- A glass thermometer, 7 mm in diameter and 150 mm long, hangs level under the shelf of a vacuum oven. This part holds it, at two places 106 mm apart.
- The user must be able to push the glass in from below and pull it out again without tools.
- Datum: the shelf's underside. The thermometer's axis lies 8 mm below it and runs parallel to the shelf's front edge, 10 mm behind that edge.
- The shelf is 2 mm aluminium. Directly above the glass it has a 2.6 mm hole for a 2.5 mm rivet, whose head stands 1.5 mm high below the part.
- Nothing may stand forward of the shelf's edge.
- Load: half of a 10 g thermometer, 0.05 N, plus the push and pull of the hand.
- Surroundings: vacuum, air, nitrogen and water vapour, normally up to 140 °C at the samples and 220 °C in a fault. No coating may give off gas.
- Two per oven, so 1000 a year.

The glass has to snap in and out by hand and stay gripped when hot. I use bare 301 spring strip, which keeps its spring at these temperatures and brings no coating into the vacuum. It is laser cut and formed over a mandrel.

- The strip is 0.2 mm thick and 8 mm wide, thin enough for the jaws to spread as the glass passes.
- Each jaw is a shallow V with flanks at 35°. It touches the glass on two lines, one above and one below the axis, so the tube is held in height as well as sideways.
- Under the glass the jaws close to about 4.5 mm, so a 7 mm tube cannot drop out. The tips flare to just over 7 mm and lead it in.
- The shape is drawn with the glass in place. The jaws are formed 0.7 mm further in, and that is what grips.
- The 8 mm drop leaves almost 3 mm between rivet head and glass.

The part in CadQuery (millimetres):

```python
"""Clip. Two sprung jaws with flared tips hang from the rivet; the thermometer snaps in from below."""

from math import cos, radians, tan
import cadquery as cq

GLASS_D = 7
CLIP_T = 0.2
CLIP_W = 8
CLIP_DROP = 8
CLIP_SEAT = 3.2
CLIP_SLOPE = 35
RIVET_D = 2.5


def folded(plane, points, t, r, start, end):
    """Sheet t thick along a centre line, with bends of inside radii r, from start to end off the plane."""
    here, *corners = [cq.Vector(*p) for p in points]
    left, right = [], []

    def station(point, along):
        across = cq.Vector(-along.y, along.x) * (t / 2)
        for side, p in ((left, point + across), (right, point - across)):
            side.append((p.x, p.y))

    station(here, (corners[0] - here).normalized())
    for corner, after, radius in zip(corners, corners[1:], r):
        a, b = (corner - here).normalized(), (after - corner).normalized()
        setback = (radius + t / 2) * tan(a.getAngle(b) / 2)
        station(corner - a * setback, a)
        here = corner + b * setback
        station(here, b)
    station(corners[-1], (corners[-1] - here).normalized())

    section = cq.Workplane(plane).workplane(offset=start).moveTo(*right[0])
    for side in (left, right[::-1]):
        section = section.lineTo(*side[0])
        for flat_end, bend_end in zip(side[1:-1:2], side[2:-1:2]):
            section = section.lineTo(*flat_end).tangentArcPoint(bend_end, relative=False)
        section = section.lineTo(*side[-1])
    return section.close().extrude(end - start)


r, slope = 4 * CLIP_T, radians(CLIP_SLOPE)
belly = (GLASS_D + CLIP_T - 0.08) / 2 / cos(slope)
waist = belly - CLIP_SEAT * tan(slope)
jaw = [
    (belly, -CLIP_T / 2),
    (waist, CLIP_SEAT - CLIP_DROP),
    (belly, -CLIP_DROP),
    (waist, -CLIP_SEAT - CLIP_DROP),
    (waist + 1.5, -CLIP_SEAT - CLIP_DROP - 1.5),
]
clip = folded(
    "YZ",
    [(-y, z) for y, z in reversed(jaw)] + jaw,
    CLIP_T,
    [r, 3, r, r, r, r, 3, r],
    -CLIP_W / 2,
    CLIP_W / 2,
)
clip = clip.cut(cq.Workplane("XY").circle((RIVET_D + 0.1) / 2).extrude(CLIP_T, both=True))

result = clip
```
